Between the shoulder and the elbow of a robot arm runs a hollow link. Its lines, a bundle under 20 mm thick, pass inside.

Datum: the end face of the shoulder's socket, z = 0, with z toward the elbow.

- Shoulder socket: bore Ø160 H8, 16 mm deep, outside Ø174. Sixteen M5 screws enter radially at z = −7.9, the first at 11.25°.
- Elbow socket: end face at z = 628, bore Ø138 H8, 15 mm deep, outside Ø150. Sixteen M4 screws enter at z = 636, at the same angles.
- Each socket has a notch at 0° for a Ø4 pin, at z = −4 and z = 632, and a 2 mm O-ring in its inner corner.
- Bending: 1,200 N·m at the shoulder, 570 N·m at the elbow. Twist: 800 N·m.
- Outside: smooth, and flush with both sockets.
- Dust and wet cloths; 120 a year.

Two different ends and a smooth outside rule out plain tube, unless rings are joined to it. One A356 sand casting does it all: the core leaves the inside as cast, and the lathe finishes the outside and both spigots. At 120 a year a pattern is affordable.

The body is Ø150 with a 4 mm wall. Its section modulus is π(150⁴ − 142⁴) / (32 × 150) = 65,000 mm³, so 1,200 N·m gives 18 MPa. Toward the shoulder it flares to Ø174 within 115 mm, to meet that socket flush.

The spigots are thicker, 10 and 9 mm, because the radial screws are tapped in them. These threads run right through and lead past the O-ring, so the screws go in with thread lock, which seals them. The worst M5 takes 4 × 1,200 / (16 × 0.16) = 1.9 kN. Each spigot is 0.02 mm under its bore and ends 0.5 mm short of the socket's floor, with a chamfer that squeezes the O-ring into the corner. Polishing finishes the outside.

The part in CadQuery (millimetres):

```python
"""Upper tube."""

import math
import cadquery as cq

UPPER_ARM = 862
EDGE = 0.5  # lead-in on every turned edge
SPIGOT_PLAY = 0.02
SEAT = 0.02
CRUSH = 2.65
SPIGOT_SHORT = 0.5


class Size:
    """One size of joint."""

    def __init__(self, d, band, spigot, rim, seam_screw, seam_screws, seam_at, seam_pin):
        self.d, self.spigot, self.rim = d, spigot, rim
        self.seam_screw, self.seam_screws, self.seam_at, self.seam_pin = seam_screw, seam_screws, seam_at, seam_pin
        self.r = d / 2
        self.socket = band + 2  # depth of the socket that takes a spigot
        self.pin_depth = seam_pin[1] - seam_pin[0] + 0.3


LARGE = Size(d=174, band=14, spigot=160, rim=10, seam_screw=(5, 16), seam_screws=16, seam_at=7.9, seam_pin=(4, 10))
MEDIUM = Size(d=150, band=13, spigot=138, rim=9, seam_screw=(4, 12), seam_screws=16, seam_at=8, seam_pin=(4, 10))

SHOULDER_PORT = 125
ELBOW_PORT = 109
TUBE_WALL = 4
UPPER_COLLAR, UPPER_FLARE, UPPER_NECK = 25, (168, 55, 150), (115, 210)  # from the shoulder's socket: (d, length, radius), (length, radius)
UPPER_L = UPPER_ARM - SHOULDER_PORT - ELBOW_PORT


def arc_middle(p, q, radius):
    """The middle of the arc from p to q, which bulges to the right of its way if radius is positive."""
    chord = math.dist(p, q)
    rise = math.copysign(abs(radius) - math.sqrt(radius**2 - chord**2 / 4), radius)
    return (
        (p[0] + q[0]) / 2 + (q[1] - p[1]) / chord * rise,
        (p[1] + q[1]) / 2 - (q[0] - p[0]) / chord * rise,
    )


def inside(point):
    """The point of the cast bore that lies under a point of the flank."""
    return point[0] - TUBE_WALL, point[1]


def radial_hole(d, depth, radius, z, angle=0):
    """The tool for a hole that runs from a cylinder toward its axis."""
    return (
        cq.Workplane("YZ", origin=(radius, 0, z))
        .circle(d / 2)
        .extrude(-depth)
        .rotate((0, 0, 0), (0, 0, 1), angle)
    )


def drill_spigot(tube, j, shoulder, way):
    """The threads and the clocking pin's hole in a spigot that runs from its shoulder along way * z."""
    for k in range(j.seam_screws):
        angle = 360 * (k + 0.5) / j.seam_screws
        tube = tube.cut(radial_hole(j.seam_screw[0], j.rim + 1, j.spigot / 2, shoulder + way * j.seam_at, angle))  # tapped through
    return tube.cut(radial_hole(j.seam_pin[0] - SEAT, j.pin_depth, j.spigot / 2, shoulder + way * j.seam_pin[0]))


def make_upper_tube():
    """A spigot at each end, and between them an even wall under the flank."""
    start, end = SPIGOT_SHORT - LARGE.socket, UPPER_L + MEDIUM.socket - SPIGOT_SHORT
    near_bore, far_bore = (j.spigot / 2 - j.rim for j in (LARGE, MEDIUM))
    near, far = ((j.spigot - SPIGOT_PLAY) / 2 for j in (LARGE, MEDIUM))
    leg = CRUSH - SPIGOT_SHORT

    collar = (LARGE.r, UPPER_COLLAR)
    flare = (UPPER_FLARE[0] / 2, UPPER_FLARE[1])
    neck = (MEDIUM.r, UPPER_NECK[0])
    flare_middle = arc_middle(collar, flare, UPPER_FLARE[2])
    neck_middle = arc_middle(flare, neck, -UPPER_NECK[1])

    tube = (
        cq.Workplane("XZ")
        # outside
        .moveTo(near_bore + EDGE, start)
        .lineTo(near - leg, start)
        .lineTo(near, start + leg)
        .lineTo(near, 0)
        .lineTo(LARGE.r - EDGE, 0)
        .lineTo(LARGE.r, EDGE)
        .lineTo(*collar)
        .threePointArc(flare_middle, flare)
        .threePointArc(neck_middle, neck)
        .lineTo(MEDIUM.r, UPPER_L - EDGE)
        .lineTo(MEDIUM.r - EDGE, UPPER_L)
        .lineTo(far, UPPER_L)
        .lineTo(far, end - leg)
        .lineTo(far - leg, end)
        # the cast bore
        .lineTo(far_bore + EDGE, end)
        .lineTo(far_bore, end - EDGE)
        .lineTo(far_bore, UPPER_L - 3)
        .lineTo(MEDIUM.r - TUBE_WALL, UPPER_L - 25)
        .lineTo(*inside(neck))
        .threePointArc(inside(neck_middle), inside(flare))
        .threePointArc(inside(flare_middle), inside(collar))
        .lineTo(near_bore, 3)
        .lineTo(near_bore, start + EDGE)
        .close()
        .revolve(360, (0, 0, 0), (0, 1, 0))
    )
    tube = drill_spigot(tube, LARGE, 0, -1)
    return drill_spigot(tube, MEDIUM, UPPER_L, 1)


result = make_upper_tube()
```
